Please design the ring that carries a ceiling speaker and clamps it to the board. Datum: speaker axis and ceiling face, heights upward.

- Ceiling hole 246 mm; cover its edge by 10 mm.
- Woofer, from below: flange 167 mm, body 134 mm, four 3.5 x 13 tapping screws on 156 mm.
- Can, from above: flange 235 mm, notched 33 mm wide from radius 103 outward at each clamp, eight such screws at (±105, ±36) and (±36, ±105).
- Both seal on 3 mm foam, squeezed to 2.
- Four M5 clamp screws at radius 113.5, 8.5 mm heads seated at height 8. On each, an arm with a 9 mm barrel, 9 mm wide, parks at height 53 (the barrel's lower end; the arm's underside is at 55.5 out to 15 mm from the screw, and at 43 beyond, where its foot hangs), turned 116° from outward. It swings out, then runs down 39 mm and pulls 200 N. Guide it and stop its swing. A separate cap closes each guide at height 69.
- Eight 10 x 3 magnets at radius 128.5, faces at −4.

V-0 plastic if plastic; 20,000 a year.

Flange, collar, deck and four clamp guides in one piece suggest a moulding, so I use V-0 ABS with walls mostly of 2 to 3 mm. The collar is 242 mm, 2 mm clear of the hole a side; the 272 mm flange covers its edge by 13 mm.

Each guide is a tower with a 10 mm slot. One slot wall is tall and stops the swing; the other has a relief at the top where the arm folds in. A rib behind the barrel, 0.15 mm off at the foot, takes part of the tipping load. Slot, bore and relief all open upward with 0.6° draft, so they need no slides.

A screw head presses its seat with 200 N on 35 mm², 5.8 MPa. Two braces under each tower carry that pull from deck to flange. The screw bosses end in stops 2 mm high, which set the foam's squeeze. The magnets sit in pockets 2 mm deep and stand 1 mm proud.

CAD program (FreeCAD, mm):

```python
"""Baffle frame."""

import math
import FreeCAD as App
import Part
from FreeCAD import Vector

GRILLE_T = 0.5
SCRIM_T = 0.5
MAGNET_D, MAGNET_T, MAGNET_R, MAGNETS = 10, 3, 128.5, 8
DRAFT, DEEP_DRAFT = 1, 0.6
GRILLE_Z = -5
MAGNET_Z = GRILLE_Z + GRILLE_T + SCRIM_T
FLANGE_D, FLANGE_T = 272, 3
COLLAR_D, COLLAR_H, COLLAR_WALL = 242, 16.5, 2.5
DECK_Z, DECK_T, OPENING_D = 9.5, 3, 138
BOSS_D, BOSS_H, PILOT_D, PILOT_DEPTH, RIB_T = 7.5, 10, 2.8, 13, 1.6  # for 3.5 mm tapping screws
CAN_SCREW = (105, 36)
DRIVER_PCD = 156
FOAM_SET = 2
STOP_D = 6.5
DECK_BACK = DECK_Z + DECK_T
CLAMPS, CLAMP_R = 4, 113.5
TOWER_D, TOWER_BORE, TOWER_FLAT, TOWER_TOP, SLOT_W = 18, 12.2, 6.5, 69, 10
GUSSET_W, GUSSET_TOP, GUSSET_T = 30, 42, 2.2
GUIDE_W, GUIDE_PLAY = 4, 0.15  # the rib in the tower on which the dog's barrel runs
BRACE_L, BRACE_PITCH, SEAT, SEAT_Z, RELIEF_PLAY = 16, 14, (11, 9), 8, 0.7
CLAMP_HOLE = 5.3
DOG_Z, DOG_PARK = 53, 116  # barrel's front; parked so many degrees from straight out
DOG_T = 9
ARM_FRONT = 2.5
RELIEF_Z = DOG_Z + ARM_FRONT - RELIEF_PLAY
GLUE_PLAY = 0.1


def tan(degrees):
    return math.tan(math.radians(degrees))


def polar(r, degrees):
    return r * math.cos(math.radians(degrees)), r * math.sin(math.radians(degrees))


def corners(x_pitch, y_pitch):
    return [(i * x_pitch / 2, j * y_pitch / 2) for i in (-1, 1) for j in (-1, 1)]


CAN_SCREWS = [p for x, y in (CAN_SCREW, CAN_SCREW[::-1]) for p in corners(2 * x, 2 * y)]
DRIVER_SCREWS = [polar(DRIVER_PCD / 2, 45 + 90 * k) for k in range(4)]
MAGNET_PLACES = [polar(MAGNET_R, (k + 0.5) * 360 / MAGNETS) for k in range(MAGNETS)]


def turned(part, degrees):
    """The part, turned about the Z axis."""
    return part.rotated(Vector(0, 0, 0), Vector(0, 0, 1), degrees)


def drafted(d, length, x, y, z, up):
    """A boss or core pin, d across at z, that runs up (1) or down (-1)."""
    return Part.makeCone(d / 2, d / 2 - length * tan(DEEP_DRAFT), length, Vector(x, y, z), Vector(0, 0, up))


def rectangle(x, y, z, length, width):
    """A rectangular wire at height z, centred on x, y."""
    a, b = length / 2, width / 2
    return Part.makePolygon([
        Vector(x - a, y - b, z), Vector(x + a, y - b, z), Vector(x + a, y + b, z),
        Vector(x - a, y + b, z), Vector(x - a, y - b, z),
    ])


def block(x1, x2, y, width, z1, z2, draft):
    """A block from x1 to x2, centred on y, that narrows from z1 to z2."""
    lean = abs(z2 - z1) * tan(draft)
    x = (x1 + x2) / 2
    return Part.makeLoft([
        rectangle(x, y, z1, x2 - x1, width),
        rectangle(x, y, z2, x2 - x1 - 2 * lean, width - 2 * lean),
    ], True, True)


def tower_outline(z):
    """The tower's D shape at height z, about its screw; x points away from the can."""
    lean = (z - DECK_BACK) * tan(DEEP_DRAFT)
    r, flat = TOWER_D / 2 - lean, TOWER_FLAT - lean
    half = math.sqrt(r**2 - flat**2)
    start, end = Vector(flat, -half, z), Vector(flat, half, z)
    return Part.Wire([
        Part.LineSegment(start, end).toShape(),
        Part.Arc(end, Vector(-r, 0, z), start).toShape(),
    ])


def tower():
    """A slotted tube: the tall wall stops the dog's swing, the relief in the other lets it fold in, and the rib backs it against tipping."""
    height = TOWER_TOP - DECK_BACK
    foot = Vector(0, 0, DECK_BACK)
    tube = Part.makeLoft([tower_outline(z) for z in (DECK_BACK, GUSSET_TOP, TOWER_TOP)], True, True)
    lean = (GUSSET_TOP - DECK_BACK) * tan(DEEP_DRAFT)
    gussets = Part.makeLoft([
        rectangle(0, 0, DECK_BACK, GUSSET_T, GUSSET_W),
        rectangle(0, 0, GUSSET_TOP, GUSSET_T - 2 * lean, TOWER_D),
    ], True, True)
    bore = Part.makeCone(TOWER_BORE / 2, TOWER_BORE / 2 + height * tan(DEEP_DRAFT), height, foot)
    slot = block(0, TOWER_D, 0, SLOT_W, DECK_BACK, TOWER_TOP, -DEEP_DRAFT)

    guide_top = RELIEF_Z - RELIEF_PLAY
    guide_h = guide_top - DECK_BACK
    barrel_r = DOG_T / 2 + GUIDE_PLAY
    barrel = Part.makeCone(barrel_r, barrel_r + guide_h * tan(DEEP_DRAFT), guide_h, foot)
    guide = block(-(TOWER_D + TOWER_BORE) / 4, 0, 0, GUIDE_W, DECK_BACK, guide_top, DEEP_DRAFT).cut(barrel)

    relief = turned(
        block(0, TOWER_D, (TOWER_D - DOG_T) / 2, TOWER_D, RELIEF_Z, RELIEF_Z + TOWER_TOP - DOG_Z, -DEEP_DRAFT),
        -DOG_PARK,
    )
    return tube.fuse(gussets).cut(bore).cut(slot).fuse(guide).cut(relief)


def at_clamps(r, part):
    """The part at each clamp, r from the centre."""
    return [turned(part.translated(Vector(r, 0, 0)), k * 360 / CLAMPS) for k in range(CLAMPS)]


outer, lean = COLLAR_D / 2, tan(DRAFT)
inner = outer - COLLAR_WALL
rounded = ((FLANGE_D / 2, -FLANGE_T), (outer, 0))
profile = [
    (inner + FLANGE_T * lean, -FLANGE_T), (FLANGE_D / 2, -FLANGE_T), (FLANGE_D / 2, 0), (outer, 0),
    (outer - COLLAR_H * lean, COLLAR_H), (inner, COLLAR_H), (inner - DECK_T * lean, DECK_BACK),
    (OPENING_D / 2, DECK_BACK), (OPENING_D / 2, DECK_Z), (inner - DECK_Z * lean, DECK_Z),
]
wire = Part.makePolygon([Vector(x, 0, z) for x, z in profile + profile[:1]])
frame = Part.Face(wire).revolve(Vector(0, 0, 0), Vector(0, 0, 1), 360)
frame = frame.makeFillet(0.6, [
    e for e in frame.Edges
    if isinstance(e.Curve, Part.Circle) and (round(e.Curve.Radius, 3), round(e.Vertexes[0].Z, 3)) in rounded
])

# seats for the clamp screws' heads
frame = frame.fuse(at_clamps(inner + 1, block(-SEAT[0], 0, 0, SEAT[1], DECK_Z, SEAT_Z, DRAFT)))
frame = frame.fuse(at_clamps(CLAMP_R, tower()))
frame = frame.cut(at_clamps(CLAMP_R, Part.makeCylinder(CLAMP_HOLE / 2, DECK_BACK)))

# ribs tie the can's bosses to the collar
ribs = []
for x, y in CAN_SCREWS:
    rib = block(math.hypot(x, y), inner + 1, 0, RIB_T, DECK_Z, DECK_Z - BOSS_H / 2, DRAFT)
    ribs.append(turned(rib, math.degrees(math.atan2(y, x))))
frame = frame.fuse(ribs)

# two braces under each tower carry the clamp's pinch to the flange
for y in (-BRACE_PITCH / 2, BRACE_PITCH / 2):
    frame = frame.fuse(at_clamps(inner + 1, block(-BRACE_L, 0, y, GUSSET_T, DECK_Z, -FLANGE_T / 2, DRAFT)))

for screws, mouth, up in ((CAN_SCREWS, DECK_BACK, -1), (DRIVER_SCREWS, DECK_Z, 1)):
    bosses = [drafted(BOSS_D, DECK_T + BOSS_H, x, y, mouth, up) for x, y in screws]
    stops = [
        Part.makeCylinder(STOP_D / 2, FOAM_SET, Vector(x, y, mouth), Vector(0, 0, -up)) for x, y in screws
    ]
    pilots = [drafted(PILOT_D, PILOT_DEPTH, x, y, mouth - up * FOAM_SET, up) for x, y in screws]
    frame = frame.fuse(bosses).fuse(stops).cut(pilots)

frame = frame.cut([
    Part.makeCylinder(MAGNET_D / 2 + GLUE_PLAY, MAGNET_T, Vector(x, y, MAGNET_Z)) for x, y in MAGNET_PLACES
])

result = frame.removeSplitter()
Part.show(result)
```
